One base has to hold the lamp and circuit board of a motor's optical encoder in line with a glass disc on the shaft. Heights run from the motor's rear face, which has a 24 mm pilot bore 2.7 deep and M3 threads on a 61 circle at 0, 90 and 225 degrees; the 12 mm shaft passes through, the disc (36 across) spins between 10.1 and 11.1, its 20 mm hub flange between 8.1 and 10.1, and a cap leaves 73 mm across. The board, 52 across, lies at 12.8 with M2.5 screws on a 45 circle at 60, 180 and 300 degrees and 3 mm dowels at 30 and 210, its light sensor hangs down to 11.5, and the lamp, a 4.7 mm can with a 5.4 mm tabbed flange, shines up at radius 15, 270 degrees, its wires leaving below. The base must turn 3 degrees each way for setting; 10,000 a year.

Posts, ears and a ring on a thin base are a die casting's work, so it is A380. The spigot, post holes and lamp's bore are cut afterwards, because they decide where light meets sensor.

The spigot is 23.96 mm and 2.5 long, so the base turns truly about the shaft. The ears' slots narrow from 3.7 to 3.4 mm with their draft and are 3.2 mm between end centres, which at radius 30.5 gives the 3 degrees each way. The uneven ear angles let it fit one way only.

Five posts rise to 12.8 mm: three tapped for screws and two reamed for dowels. A ring 10 mm high ties them together. It stops just under the disc, so a feeler can reach the gap above.

The lamp enters from below and seats 4 mm up, with a slot for its tab. Its boss ends at 9 mm, 1.1 short of the glass. A channel 3 wide and 1.5 deep leads its wires out under the base.

The model, in CadQuery:

```python
"""Encoder carrier."""

import math
import cadquery as cq

DOWEL_D = 3
DOWEL_DEPTH = 4
SPIGOT_PLAY = 0.04
PLATE_BORE = 24
CARRIER_D, CARRIER_T, CARRIER_BORE, CARRIER_SPIGOT = 54, 3, 14, 2.5
SHROUD_D, SHROUD_T, SHROUD_H = 46, 3, 10  # ring that ties the posts together
POST_PCD, POST_D, POST_H, POST_ANGLE = 45, 6, 12.8, 60
PIN_ANGLES = (30, 210)
EAR_ANGLES = 0, 90, 225  # the carrier fits one way only
EAR_PCD, EAR_W, EAR_L, EAR_SET, EAR_SWING = 61, 12, 13, 2, 6  # the slots let the carrier turn by half of EAR_SWING each way
TRACK_R, LAMP_ANGLE, LAMP_BOSS_W, LAMP_BOSS_H, LAMP_SEAT = 15, 270, 8.8, 9, 4
LAMP_BORE, LAMP_COUNTERBORE, TAB_SLOT_W, TAB_SLOT_L = 4.8, 5.8, 2, 4.2  # room for the can with its glue, the flange and the tab
CHANNEL_W, CHANNEL_H = 3, 1.5  # for the lamp's wires
SCREWS = {2.5: (0.45, 2.7, 4.5, 2.5, 2), 3: (0.5, 3.4, 5.5, 3, 2.5), 4: (0.7, 4.5, 7, 4, 3), 5: (0.8, 5.5, 8.5, 5, 4), 6: (1, 6.6, 10, 6, 5)}  # ISO 4762
POST_THREAD = 5.5


def tan(degrees):
    return math.tan(math.radians(degrees))


def polar(radius, degrees):
    return radius * math.cos(math.radians(degrees)), radius * math.sin(math.radians(degrees))


def circle_of(pcd, count, start=0):
    return [polar(pcd / 2, start + k * 360 / count) for k in range(count)]


def turned(radius, angles):
    """Places on a circle, each turned to face outward."""
    return [cq.Location(cq.Vector(*polar(radius, a), 0), cq.Vector(0, 0, 1), a) for a in angles]


def revolved(points):
    """An outline of (radius, z), revolved about Z."""
    return cq.Workplane("XZ").polyline(points).close().revolve(360, (0, 0, 0), (0, 1, 0))


def copies(part, places, z=0):
    """The part at each of the places, at height z."""
    shape = part.val()
    return cq.Workplane("XY", origin=(0, 0, z)).pushPoints(places).eachpoint(lambda place: shape.moved(place), True)


def pad(length, width, radius, height, draft):
    """A cast pad with round corners and draft."""
    lean = height * tan(draft)
    foot = cq.Sketch().rect(length, width).vertices().fillet(radius)
    top = cq.Sketch().rect(length - 2 * lean, width - 2 * lean).vertices().fillet(radius - lean)
    return cq.Workplane("XY").placeSketch(foot, top.moved(cq.Location(cq.Vector(0, 0, height)))).loft(ruled=True)


def tap_drill(d):
    return round(d - SCREWS[d][0], 2)


def drill_depth(d, depth):
    """Full-diameter depth of the hole under a thread."""
    return depth + 2 * SCREWS[d][0]


def tapped(d, depth):
    """A blind tapped hole from z = 0 down, with its tap drill's point."""
    core, floor = tap_drill(d) / 2, drill_depth(d, depth)
    return revolved([(0, 0), (d / 2, 0), (d / 2, -depth), (core, -depth), (core, -floor), (0, -floor - core / tan(70))])


def dowel_hole():
    """A reamed hole from z = 0 down, with its drill's point."""
    r, core, depth = DOWEL_D / 2, DOWEL_D / 2 - 0.1, DOWEL_DEPTH + 0.3
    return revolved([(0, 0), (r, 0), (r, -depth), (core, -depth), (core, -depth - 0.7), (0, -depth - 0.7 - core / tan(70))])


POSTS = circle_of(POST_PCD, 3, POST_ANGLE)
BOARD_PINS = [polar(POST_PCD / 2, a) for a in PIN_ANGLES]
LAMP_AT = polar(TRACK_R, LAMP_ANGLE)


def is_root(edge):
    """True for the edges where the ring, the posts and the boss stand on the base."""
    middle = edge.positionAt(0.5)
    return abs(edge.Center().z - CARRIER_T) < 0.01 and math.hypot(middle.x, middle.y) < CARRIER_D / 2 - 0.6


def carrier_body():
    """Base, ears, the ring between the posts, posts for three screws and two dowels, and the lamp's boss."""
    base = cq.Workplane(obj=cq.Solid.makeCone(CARRIER_D / 2, CARRIER_D / 2 - CARRIER_T * tan(3), CARRIER_T))
    ears = copies(pad(EAR_L, EAR_W, 3.5, CARRIER_T, 3), turned(EAR_PCD / 2 - EAR_SET, EAR_ANGLES))
    lean = (SHROUD_H - CARRIER_T) * tan(4)
    shroud = (
        revolved([
            (SHROUD_D / 2, CARRIER_T),
            (SHROUD_D / 2 - lean, SHROUD_H),
            (SHROUD_D / 2 - SHROUD_T + lean, SHROUD_H),
            (SHROUD_D / 2 - SHROUD_T, CARRIER_T),
        ])
        .faces(">Z").edges().fillet(0.6)
    )
    post = cq.Workplane(obj=cq.Solid.makeCone(POST_D / 2 + 0.3, POST_D / 2 - 0.1, POST_H - CARRIER_T))
    boss = pad(LAMP_BOSS_W + 2.4, LAMP_BOSS_W, 1.5, LAMP_BOSS_H - CARRIER_T, 4)
    return (
        base.union(ears)
        .union(shroud)
        .union(copies(post, POSTS + BOARD_PINS, CARRIER_T))
        .union(copies(boss, turned(TRACK_R + 1.2, [LAMP_ANGLE]), CARRIER_T))
        .edges().filter(is_root).fillet(0.6)
    )


def ear_slots():
    width = SCREWS[3][1] + 0.4
    return (
        cq.Workplane("XY", origin=(0, 0, CARRIER_T + 1))
        .pushPoints(turned(EAR_PCD / 2, EAR_ANGLES))
        .slot2D(EAR_PCD * math.sin(math.radians(EAR_SWING / 2)) + width, width, 90)
        .extrude(-CARRIER_T - 2, taper=3)
    )


def lamp_channel():
    half, lean = CHANNEL_W / 2, (CHANNEL_H + 1) * tan(5)
    return (
        cq.Workplane("XZ", origin=(0, -TRACK_R, 0))
        .polyline([(-half - lean, -1), (half + lean, -1), (half, CHANNEL_H), (-half, CHANNEL_H)])
        .close()
        .extrude(CARRIER_D / 2)
        .edges("|Y").edges(">Z").fillet(0.5)
    )


nose = (PLATE_BORE - SPIGOT_PLAY) / 2
spigot = cq.Workplane("XY").circle(nose).extrude(-CARRIER_SPIGOT).faces("<Z").edges().chamfer(0.3)
lamp_bore = cq.Workplane("XY").center(*LAMP_AT).circle(LAMP_BORE / 2).extrude(LAMP_BOSS_H)
lamp_seat = cq.Workplane("XY").center(*LAMP_AT).circle(LAMP_COUNTERBORE / 2).extrude(LAMP_SEAT)
tab_slot = (
    cq.Workplane("XY")
    .center(*polar(TRACK_R + TAB_SLOT_L / 2, LAMP_ANGLE))
    .slot2D(TAB_SLOT_L, TAB_SLOT_W, LAMP_ANGLE)
    .extrude(LAMP_SEAT)
)

carrier = (
    carrier_body()
    .union(spigot)
    .cut(cq.Workplane("XY").circle(CARRIER_BORE / 2).extrude(2 * CARRIER_T, both=True))
    .cut(ear_slots())
    .cut(lamp_channel())
    .cut(copies(tapped(2.5, POST_THREAD), POSTS, POST_H))
    .cut(copies(dowel_hole(), BOARD_PINS, POST_H))
    .cut(lamp_bore)
    .cut(lamp_seat.union(tab_slot))
)

result = carrier
```
